This black insert sits between a small toy robot's shoulders and carries its head. Datum: midway between the shoulders' upright axes (x = ±12 mm), z up, y back. A 12 mm cube turns about each axis; its corners lie 10.2 mm from its centre, which is at z = 0.

The torso's top (z = −6.3) has a round-ended recess, 14.3 × 8.7 mm and 1 mm deep, then a pocket 6.3 × 8.7 mm, 7.3 mm deeper. Two neck walls stand at y = ±4.35 to ±6, up to z = 6. Each has an inner window 3.7 mm wide, from z = 2.5 to 4.9, 0.6 mm deep. The head turns above on a spherical cup of 10.2 mm radius, flat at z = 9.3, with an 8.6 mm recess up to z = 10.3. Its pivot pin has a knurled end, 6 × 2.5 mm, which must end at z = 10. Pupils may pull the head with 90 N. 200 a year are needed.

The yoke must fill a narrow gap, clear two turning cubes and pass a pull on the head into the torso. Sintered PA12 suits 200 a year, takes black dye and flexes enough to snap in.

Two spherical dishes of 10.9 mm radius clear the cubes' corners by 0.7 mm. Between them stands a hollow hub, 6.6 mm across, with a 1.2 mm floor. Above, a dome of 9.9 mm radius leaves 0.3 mm to the head. It is flat at z = 9, with an 8 mm boss to z = 10, which gives the pin's pocket about 1 mm of wall.

Below, a 1 mm tray seats in the recess and a 7 mm tenon takes side loads into the torso. Catches 0.6 mm proud snap into the windows, and epoxy fills the 0.15 mm play on each side. The dome's underside stays 0.3 mm above the neck walls, so only the tray seats. The piece is the same either way round. The glued and snapped joint still has to be pull-tested.

The part in CadQuery (millimetres):

```python
"""Shoulder yoke."""

import cadquery as cq

GAP = 0.3  # between the faces of two links
SMALL_D, LARGE_D = 4, 6.5  # reamed bores: in neck and arms; in shoulder turn, hips and knees
LEAD_IN = 0.3
STUB_D, STUB_L = {SMALL_D: 6, LARGE_D: 7}, {SMALL_D: 2.5, LARGE_D: 3.4}  # the knurled end, pressed in warm like an insert
STUB_GRIP = 0.1  # tight in its pocket before the knurl is raised
BOSS_H, BOSS_WALL = 1, 1  # round that pocket on the neck and at the knee
CHEST_Y = -5.5
BAR_Z1 = 17.5
NECK_Y1 = 6.5
SHOULDER_X, SHOULDER_Y = 12, 0.5
DISH_R, DOME_R, DOME_Z = 10.9, 9.9, 9
HUB_D, HUB_X, HUB_BORE, HUB_FLOOR_X = 6.6, 3, 5, 0.6
YOKE_W, TRAY_L, TRAY_T = 8.4, 14, 1
TENON_W, TENON_L = 6, 7  # below the tray, into the torso; the yoke is the same either way round
CATCH_W, CATCH_H, CATCH_OUT, CATCH_Z, CATCH_LAND = 3.4, 1.8, 0.6, 4.6, 0.3
CATCH_PLAY = 0.3  # over the catches and under the dome, so that the tray alone seats
BLOCK = 12
SHOULDER_Z = BAR_Z1 + GAP + BLOCK / 2
NECK_TOP = BLOCK / 2  # above the shoulder centres
TRAY_TOP = BAR_Z1 - SHOULDER_Z

half, cap_z, cap_front, cap_back = YOKE_W / 2, NECK_TOP + CATCH_PLAY, CHEST_Y - SHOULDER_Y, NECK_Y1 - SHOULDER_Y

# core between the neck walls, and the dome that caps them
core = (
    cq.Workplane("YZ")
    .polyline([(-half, TRAY_TOP), (half, TRAY_TOP), (half, cap_z), (cap_back, cap_z), (cap_back, DOME_Z),
               (cap_front, DOME_Z), (cap_front, cap_z), (-half, cap_z)])
    .close()
    .extrude(DOME_R, both=True)
)
yoke = cq.Workplane("XY").sphere(DOME_R).intersect(core)

# the two dishes, each with a hollow hub
for side in (1, -1):
    yoke = yoke.cut(cq.Workplane("YZ", origin=(side * SHOULDER_X, 0, 0)).sphere(DISH_R))
yoke = yoke.union(cq.Workplane("YZ").circle(HUB_D / 2).extrude(HUB_X, both=True))
for side in (1, -1):
    bore = (
        cq.Workplane("YZ", origin=(side * HUB_FLOOR_X, 0, 0))
        .circle(HUB_BORE / 2)
        .extrude(side * (HUB_X - HUB_FLOOR_X))
    )
    yoke = yoke.cut(bore)

# tray, let into the torso's top
tray = (
    cq.Workplane("XY", origin=(0, 0, TRAY_TOP))
    .slot2D(TRAY_L, YOKE_W)
    .extrude(-TRAY_T)
    .faces("<Z").edges().chamfer(LEAD_IN)
)

# tenon, which takes a push on the head into the torso
tenon = (
    cq.Workplane("XY", origin=(0, 0, TRAY_TOP))
    .rect(TENON_W, YOKE_W)
    .extrude(-TRAY_T - TENON_L)
    .faces("<Z").edges().chamfer(2 * LEAD_IN)
)

# catches for the neck walls
catch = (
    cq.Workplane("YZ")
    .polyline([(half, CATCH_Z - CATCH_H), (half + CATCH_OUT, CATCH_Z - CATCH_LAND),
               (half + CATCH_OUT, CATCH_Z), (half, CATCH_Z)])
    .close()
    .extrude(CATCH_W / 2, both=True)
)
yoke = yoke.union(tray).union(tenon).union(catch).union(catch.mirror("XZ"))

# boss on the dome, with the pocket for a pin's knurled end
boss = (
    cq.Workplane("XY", origin=(0, 0, DOME_Z))
    .circle(STUB_D[SMALL_D] / 2 + BOSS_WALL)
    .extrude(BOSS_H)
)
yoke = (
    yoke.union(boss)
    .faces(">Z").workplane(origin=(0, 0, 0))
    .hole(STUB_D[SMALL_D] - STUB_GRIP, STUB_L[SMALL_D])
    .faces(">Z").edges(cq.selectors.RadiusNthSelector(0)).chamfer(LEAD_IN / 2)
)

result = yoke
```
